A robot's load table stands on a screw that rises without turning in its guide, driven by a rotating nut. Heights are from the screw's foot in the lowered position.

- Nut: right-handed trapezoidal thread, 90 diameter, 30 lead, five starts; it spans 63 to 110. Its grease enters at 104.
- Travel 60 up, plus 2.5 beyond each end.
- Inside stands a fixed bar of 70, up to 94; a shaft of 50 continues upward through the table.
- A bought bush, 70 x 75 x 30, belongs in the foot and runs on the bar.
- Table plate: underside at 126, 12 thick, bore 56, eight M8 screws on a 71 circle. A seat with the same bore lies on it.
- Lift force 21 kN at most; 10 kN sideways at the bush.
- 1,000 a year, greased, indoors.

Thread, guide bore and spigot must share one axis, so the screw is turned from C45.

The threaded body is 126 long. Lowered, it reaches 63 below the nut, which covers the 60 of travel and the 2.5 beyond. A 16 mm spigot centres both the plate and the seat above it.

The bore steps with what stands inside: 75 for the bush, 71 over the bar and 51 over the shaft. The 71 bore ends at 98. With the table 2.5 too low, 1.5 still remains above the bar.

The thread root is 83, so the wall is 4 at the bush and 6 above it. The side force bends the end of the 71 bore to 10 kN x 83 mm / 26,100 mm³ = 32 MPa. The thicker wall above that bore takes the eight M8 threads.

A 3 mm groove at 104 leads grease to all five starts when the table is down.

CAD program (CadQuery, mm):

```python
"""Lift screw."""

import math
import cadquery as cq

DISC_T = 3
DISC_TOP = 275
SPINE_TOP = 106
RAIL_H = 14
BASE_Z = SPINE_TOP + RAIL_H
GEAR_W = 22
SLEW_W = 28
SCREW_D, SCREW_PITCH, SCREW_STARTS = 90, 6, 5
STROKE, OVERRUN = 60, 2.5  # the hard stops lie so far beyond each end of the working stroke
SCREW_PCD = 71
SPIGOT_D = 56
SPIGOT_L = 16
GUIDE_D = 70
GUIDE_BUSH = (75, 30)
SPLINE_D = 50
BASE_T = 20
SEAT_DEPTH = 4
GEAR_WEB = 12
HUB_FLANGE = 14
GEAR_RECESS = 8
NUT_FLANGE = 12
TOP_PLATE_T = 12
LOWER_SLEW_Z = BASE_Z + BASE_T - SEAT_DEPTH
TURN_GEAR_Z = LOWER_SLEW_Z + SLEW_W
ROTARY_HUB_Z = TURN_GEAR_Z + GEAR_WEB
UPPER_SLEW_Z = ROTARY_HUB_Z + HUB_FLANGE
LIFT_GEAR_Z = UPPER_SLEW_Z + SLEW_W - GEAR_RECESS
NUT_Z = LIFT_GEAR_Z + GEAR_W
TOP_PLATE_Z = DISC_TOP - DISC_T - TOP_PLATE_T
GUIDE_Z = 110
SCREW_Z = 134
SCREW_L, GUIDE_L = TOP_PLATE_Z - SCREW_Z, SCREW_Z + GUIDE_BUSH[1] + STROKE + OVERRUN + 1.5 - GUIDE_Z
SCREW_LEAD, THREAD_ANGLE, THREAD_ROOT = SCREW_PITCH * SCREW_STARTS, 30, 2.1  # Tr 90 x 30 P6, ISO 2904
SCREW_ROOT_D = SCREW_D - SCREW_PITCH - 1
SCREW_ROOM = GUIDE_Z + GUIDE_L + OVERRUN + 1.5 - SCREW_Z
GREASE_Z = NUT_Z + NUT_FLANGE / 2 - SCREW_Z - 1.5
TAP_D, TAP_DRILL, TAP_DEPTH, DRILL_DEPTH = 8, 6.8, 14, 17.75  # M8, blind

# turned body with its stepped bore
bush_r, screw_r = GUIDE_BUSH[0] / 2, SCREW_D / 2
spigot_r, spline_r, guide_r = (SPIGOT_D - 0.04) / 2, (SPLINE_D + 1) / 2, (GUIDE_D + 1) / 2
top = SCREW_L + SPIGOT_L
screw = (
    cq.Workplane("XZ")
    .polyline([
        (bush_r, 0.5), (bush_r + 0.5, 0),
        (screw_r - 4, 0), (screw_r, 4),
        (screw_r, SCREW_L - 4), (screw_r - 4, SCREW_L),
        (spigot_r, SCREW_L),
        (spigot_r, top - 0.5), (spigot_r - 0.5, top),
        (spline_r + 0.5, top), (spline_r, top - 0.5),
        (spline_r, SCREW_ROOM), (guide_r, SCREW_ROOM),
        (guide_r, GUIDE_BUSH[1] + 0.5), (bush_r, GUIDE_BUSH[1] + 0.5),
    ])
    .close()
    .revolve(360, (0, 0, 0), (0, 1, 0))
)

# with the table down, it leads the nipple's grease to all starts
screw = screw.cut(
    cq.Workplane("XY", origin=(0, 0, GREASE_Z))
    .circle(screw_r + 1)
    .circle((SCREW_ROOT_D - 1) / 2)
    .extrude(3)
)

# one turn of a right-handed thread groove
root_r, mouth_r = SCREW_ROOT_D / 2, screw_r + 0.3
half = THREAD_ROOT / 2 + (mouth_r - root_r) * math.tan(math.radians(THREAD_ANGLE / 2))
helix = cq.Wire.makeHelix(SCREW_LEAD, SCREW_LEAD, root_r)
groove = (
    cq.Workplane("XZ")
    .polyline([(root_r, -THREAD_ROOT / 2), (mouth_r, -half), (mouth_r, half), (root_r, THREAD_ROOT / 2)])
    .close()
    .sweep(cq.Workplane(obj=helix), isFrenet=True)
    .val()
)

# the grooves of all starts, every other turn at once
steps = range(-SCREW_STARTS, math.ceil(SCREW_L / SCREW_PITCH) + 1)
for odd in (0, 1):
    turns = [
        groove.moved(cq.Location((0, 0, k * SCREW_PITCH)))
        for k in steps
        if k // SCREW_STARTS % 2 == odd
    ]
    screw = screw.cut(cq.Workplane("XY").newObject(turns))

# tapped holes around the spigot
drill_r = TAP_DRILL / 2
tapped = (
    cq.Workplane("XZ")
    .polyline([
        (0, 0.3), (TAP_D / 2, 0.3), (TAP_D / 2, -TAP_DEPTH), (drill_r, -TAP_DEPTH),
        (drill_r, -DRILL_DEPTH), (0, -DRILL_DEPTH - drill_r / math.tan(math.radians(70))),
    ])
    .close()
    .revolve(360, (0, 0, 0), (0, 1, 0))
    .val()
)
screw = screw.cut(
    cq.Workplane("XY", origin=(0, 0, SCREW_L))
    .polarArray(SCREW_PCD / 2, 0, 360, 8)
    .eachpoint(lambda loc: tapped.moved(loc), True)
)

result = screw
```
